We need a window for the status lamp on top of a charging dock. It must spread the light of one red LED, keep rain out (IP44) and survive sun and a knock.

Datum: the flat outer face of the housing, z 0, x down its slope. The opening is the outline (20, ±33), (46, ±19), (57, 0), drawn in by 3 mm all round, with 2 mm corners. The housing is 2.7 mm thick there, and its face stays flat for at least 5 mm beyond the outline.

The LED is a standard 5 mm one with a 5.8 mm collar, 7.6 mm from the collar to the tip. It sits on the axis x 34, y 0, points outward, and has nothing else to hold it. Below the housing there is 30 mm of room. 40,000 a year.

One piece has to be window, rain cover and lamp holder, which a moulding does and a cut sheet doesn't. Polycarbonate lets the light through, even when tinted, and takes the knocks. In the sun a plain grade yellows and turns brittle, so it must be a UV-stabilised one.

A 1.2 mm flange lies on the housing and overlaps the opening by 3 mm all round, which leaves a broad face for glue. A step of the same depth drops into the opening with 0.2 mm of play and centres the lens while the glue sets.

Under it stands a socket, 8 mm outside, with a bore of 5.15 mm for the LED. The LED's collar stops at the socket's mouth, 9 mm below the housing's face. That leaves about 1 mm between its tip and the bore's end, and 1.5 mm of lens over it. The bore has a small lead-in and a slight draft, so the LED enters easily and can be glued.

The whole end of the bore is matt and scatters the light. A smooth end would be parallel to the outer face, and the LED's beam, often only 30° wide, would leave as narrow as it came. So the tip of the core pin that forms the bore is spark-eroded to about Ra 3 µm. The pin's flank stays polished, because a rough one would drag at so slight a draft. The LED is glued at its collar only: glue on the matt end would fill the texture and let the beam through unspread.

The model, in CadQuery:

```python
"""Dock lens."""

import math
import cadquery as cq

DRAFT = 1
FINE = 0.55
LAMP_X = 34


def lean(z0, z1, draft):
    return abs(z1 - z0) * math.tan(math.radians(draft))


def spin(points):
    """Revolves a section (r, z) about the lamp's axis."""
    return (
        cq.Workplane("XZ", origin=(LAMP_X, 0, 0))
        .polyline(points)
        .close()
        .revolve(360, (0, 0), (0, 1))
    )


def pin(d, z0, z1, draft=DRAFT):
    """A round boss of diameter d at z0."""
    return spin([(0, z0), (d / 2, z0), (d / 2 - lean(z0, z1, draft), z1), (0, z1)])


def seat(d, z0, z1, lead=0.5, draft=FINE):
    """A bore from its mouth at z0, with a lead-in. It has its size half way down."""
    k = lean(z0, z1, draft) / 2
    return spin([
        (0, z0),
        (d / 2 + k + lead, z0),
        (d / 2 + k, z0 + math.copysign(lead, z1 - z0)),
        (d / 2 - k, z1),
        (0, z1),
    ])


corners = [(20, -33, 0), (46, -19, 0), (57, 0, 0), (46, 19, 0), (20, 33, 0)]
lamp_window = cq.Wire.makePolygon([cq.Vector(*p) for p in corners], close=True)
lamp_window = lamp_window.fillet2D(5, lamp_window.Vertices())

lens = cq.Workplane("XY").add(lamp_window).toPending().extrude(1.2, taper=5)
lens = lens.union(
    cq.Workplane("XY")
    .add(lamp_window)
    .toPending()
    .offset2D(-3.2)
    .extrude(1.2, taper=5)
    .mirror("XY")
)

# socket for the lamp
lens = lens.union(pin(8, -1, -9))
lens = lens.cut(seat(5.15, -9, -0.3, 0.3))  # its end is matt, Ra 3 µm, to spread the light; its flank is smooth

result = lens
```
